- The axle of a walking robot's ankle, on which the shin tilts 45 degrees each way over the foot.
- Datum: the middle of the ankle.
- Foot side: a fork with reamed 6 mm holes. Its cheeks run from 12.6 to 22 on each side.
- Shin side: two bushes of 6 mm bore, from 4.5 to 12.5 on each side, that turn on the pin.
- One end is closed by a given cap, 13 across and 2 thick, with an M3 countersunk screw. Both ends show and should match. The cap is bright stainless steel.
- Load: a drive rod pulls between shin and foot, 27.8 to the cap's side of the middle, with up to 1.3 kN.
- 80 a year, dry indoor use. It must come out for service.

Because the rod pulls outside the fork, the bushes load the pin in opposite directions: 1.33 × 36.3 / 17 = 2.8 kN on the near one and 1.5 kN on the far one. The near cheek then holds about 2.1 kN at its inner edge, 4.1 mm from the bush's centre. That is 8.7 N m on a 6 mm pin, or about 420 MPa. Mild steel would bend, so I turn the pin from 42CrMo4.

The shank is 5.98 mm, to slide into the reamed holes and out again. The head is 13 × 2 mm like the cap, and nickel plating matches its shine.

The shank ends 0.2 mm short of the fork's outer face, so the cap bears on the fork and the pin cannot come out. The M3 thread is 7 mm deep. With its drill point the hole ends inside the cheek, so the pin is solid where it bends most.

A smooth round head would leave nothing to hold the pin by: it could turn with the cap's screw, whose thread is locked with adhesive, and then neither would come out. So the head has a hexagon socket in its middle, 2 mm deep, for the same 2 mm key as the screw. It is broached, and the drilled hole that takes the chips ends 1.4 mm into the shank, near the outer face of the far cheek, where the pin hardly bends.

CAD program (build123d, mm):

```python
"""Ankle pin. z = 0 is the fork's outer face under the pin's head, 22 from the middle of the ankle; the shank runs toward -z, to the cap."""

import math
from collections import namedtuple
from build123d import *

Z = Vector(0, 0, 1)
CUT = Mode.SUBTRACT
PITCH = {2: 0.4, 2.5: 0.45, 3: 0.5, 4: 0.7}
CLEARANCE = {2: 2.4, 2.5: 2.9, 3: 3.4, 4: 4.5}
COUNTERBORE = {2: 4.4, 2.5: 5.2, 3: 6.2, 4: 8}
SUNK_HEAD = 2.24  # ISO 10642 head, in diameters
FORK_W = 44
ANKLE_PIN_D = 6
ANKLE_CAP_D = 13
ANKLE_CAP_T = 2


def outline(*corners):
    """A polygon; a corner's third number is its radius."""
    points = [c[:2] for c in corners]
    if sum(a[0] * b[1] - a[1] * b[0] for a, b in zip(points, points[1:] + points[:1])) < 0:
        points.reverse()
    with BuildSketch() as sketch:
        Polygon(*points, align=None)
        for corner in corners:
            if len(corner) > 2 and corner[2]:
                fillet(sketch.vertices().sort_by_distance((*corner[:2], 0))[0], corner[2])
    return sketch.sketch


def turned(profile, plane=Plane.XY, mode=Mode.ADD):
    """Revolves a profile of (radius, height) about the plane's normal."""
    section = Plane(plane.origin, x_dir=plane.x_dir, z_dir=-plane.y_dir)
    revolve(section * outline(*profile), Axis(plane.origin, plane.z_dir), mode=mode)


Drilled = namedtuple("Drilled", "kind size at way depth blind sink", defaults=(False, 0))


def hole_sizes(hole):
    """The drill's diameter, and how deep its full diameter goes."""
    if hole.kind == "tap":
        return round(hole.size - PITCH[hole.size], 2), hole.depth + hole.blind * 2 * PITCH[hole.size]
    if hole.kind == "ream":
        return round(hole.size - 0.2, 1), hole.depth + hole.blind * 0.6
    return {"plain": hole.size, "insert": hole.size + 1.05}.get(hole.kind) or CLEARANCE[hole.size], hole.depth


def drill(holes):
    tools = []
    for hole in holes:
        d, depth = hole_sizes(hole)
        r, tip = d / 2, d / 2 * math.tan(math.radians(20)) * hole.blind
        wall = [(r, 0), (r, depth)]
        if hole.kind in ("tap", "ream"):
            wall = [(hole.size / 2, -0.5), (hole.size / 2, hole.depth)] + [(r, hole.depth), (r, depth)] * hole.blind
        elif hole.kind == "sunk":
            head = SUNK_HEAD * hole.size / 2
            wall = [(head + 0.5, -0.5), (r, head - r), (r, depth)]
        elif hole.sink:
            wall = [(COUNTERBORE[hole.size] / 2, -hole.sink), (COUNTERBORE[hole.size] / 2, 0)] + wall
        section = Face(Wire.make_polygon([(u, 0, v) for u, v in ((0, wall[0][1]), *wall, (0, wall[-1][1] + tip))]))
        tools.append(Plane(origin=hole.at, z_dir=hole.way) * Solid.revolve(section, 360, Axis.Z))
    add(tools, mode=CUT)


ANKLE_PIN_R, ANKLE_PIN_END = (ANKLE_PIN_D - 0.02) / 2, 0.2 - FORK_W
ANKLE_PIN_PROFILE = [(ANKLE_PIN_R - 0.4, ANKLE_PIN_END), (ANKLE_PIN_R, ANKLE_PIN_END + 0.4), (ANKLE_PIN_R, 0), (ANKLE_CAP_D / 2, 0), (ANKLE_CAP_D / 2, ANKLE_CAP_T - 0.8), (ANKLE_CAP_D / 2 - 0.8, ANKLE_CAP_T)]
ANKLE_PIN_HOLE = Drilled("tap", 3, Vector(0, 0, ANKLE_PIN_END), Z, 7, True)
ANKLE_KEY_W, ANKLE_KEY_L = 2.05, 2  # hexagon socket in the head, for a 2 mm key: across flats and depth
ANKLE_KEY_HOLE = Drilled("plain", 2.1, Vector(0, 0, ANKLE_CAP_T), -Z, ANKLE_KEY_L + 1, True)  # drilled before broaching, with room for the chips

with BuildPart() as pin:
    turned([(0, ANKLE_PIN_END), *ANKLE_PIN_PROFILE, (0, ANKLE_CAP_T)])
    with BuildSketch(Plane.XY.offset(ANKLE_CAP_T)):
        RegularPolygon(ANKLE_KEY_W / 2, 6, major_radius=False)
    extrude(amount=-ANKLE_KEY_L, mode=CUT)
    drill([ANKLE_PIN_HOLE, ANKLE_KEY_HOLE])

result = pin.part
```
